Inside the hollow right arm of a serving robot, one member must carry the tray's load to the shoulder. Coordinates are x to the robot's left, y backward, and z from the floor.

At the shoulder it meets a 4 mm steel flange, joined for good. The flange's rear face is at y −6 and runs from x −10 to −80, centred at z 1,104. The upper arm hangs at x −172. The forearm runs forward there, and two M6 tray screws come down into it at y −170 and −290. Metal spacers round the screws end at z 863 and must rest on it.

The arm's inside narrows to 51 mm in width at the wrist, and to 39 mm in height at y −295. Half of a loaded tray is 66 N at y −254. A leaning guest adds 50 N at y −424. We need 300 right-hand ones a year.

The worst moment about the elbow is 66 x 0.258 + 50 x 0.428 = 38 N m. It bends the upper arm and twists the shoulder length, so a closed section is right. Square tube also gives flat faces for the flange and the tray.

At 20 x 20 x 1.5 mm it sees about 62 MPa in bending and 37 MPa in torsion. S355 leaves a wide margin, and the tube fits the wrist with room for a cable.

It is one length with two bends of 60 mm centreline radius, so no weld lies at the shoulder corner or the elbow. The forearm's axis is at z 851.5, which puts its top face 1.5 mm below the spacers, the height of a rivet nut's head.

Two 9 mm holes in the top wall only take M6 blind rivet nuts, since 1.5 mm is too thin to tap. The tube ends at y −305, 15 mm past the front hole.

CAD program (FreeCAD, mm):

```python
"""Right arm core."""

import FreeCAD as App
import Part
from FreeCAD import Vector

NUT_HOLE = {5: 7, 6: 9}  # holes for blind rivet nuts
NUT_HEAD = {5: 1, 6: 1.5}  # their heads' height
ARM_X = 172
TUBE, TUBE_WALL, TUBE_R = 20, 1.5, 2  # square tube: side, wall and outer corner radius
CORE_BEND, CORE_TOP, CORE_Y, CORE_START, CORE_END = 60, 1104, 4, 10, -305
SPACER_H = 20
PAN_Z = 880
PAN_T = 3
BAR_YS = (-170, -290)
RIM_Z = PAN_Z + PAN_T
CORE_Z = RIM_Z - SPACER_H - NUT_HEAD[6] - TUBE / 2


def rounded_square(size, radius):
    h = size / 2 - radius
    centers = [Vector(h, h, 0), Vector(-h, h, 0), Vector(-h, -h, 0), Vector(h, -h, 0)]
    normals = [Vector(0, 1, 0), Vector(-1, 0, 0), Vector(0, -1, 0), Vector(1, 0, 0)]
    edges = []
    for i in range(4):
        offset = normals[i] * radius
        edges.append(Part.makeCircle(radius, centers[i], Vector(0, 0, 1), 90 * i, 90 * i + 90))
        edges.append(Part.makeLine(centers[i] + offset, centers[(i + 1) % 4] + offset))
    return Part.Face(Part.Wire(edges))


def square_tube(origin, normal):
    outer = rounded_square(TUBE, TUBE_R)
    inner = rounded_square(TUBE - 2 * TUBE_WALL, TUBE_R - TUBE_WALL)
    section = outer.cut(inner).Faces[0]
    section.Placement = App.Placement(origin, App.Rotation(Vector(0, 0, 1), normal))
    return section


side = -1

start, shoulder, elbow = Vector(side * CORE_START, CORE_Y, CORE_TOP), Vector(side * ARM_X, CORE_Y, CORE_TOP), Vector(side * ARM_X, CORE_Y, CORE_Z)
end = Vector(side * ARM_X, CORE_END, CORE_Z)
out, down, forward = Vector(side * CORE_BEND, 0, 0), Vector(0, 0, -CORE_BEND), Vector(0, -CORE_BEND, 0)

part = square_tube(start, out).extrude(shoulder - out - start)
part = part.multiFuse([
    square_tube(shoulder - out, out).revolve(shoulder - out + down, out.cross(down), 90),
    square_tube(shoulder + down, down).extrude(elbow - down - shoulder - down),
    square_tube(elbow - down, down).revolve(elbow - down + forward, down.cross(forward), 90),
    square_tube(elbow + forward, forward).extrude(end - elbow - forward),
])
for y in BAR_YS:
    part = part.cut(Part.makeCylinder(NUT_HOLE[6] / 2, TUBE, Vector(side * ARM_X, y, CORE_Z)))

result = part.removeSplitter()
Part.show(result)
```
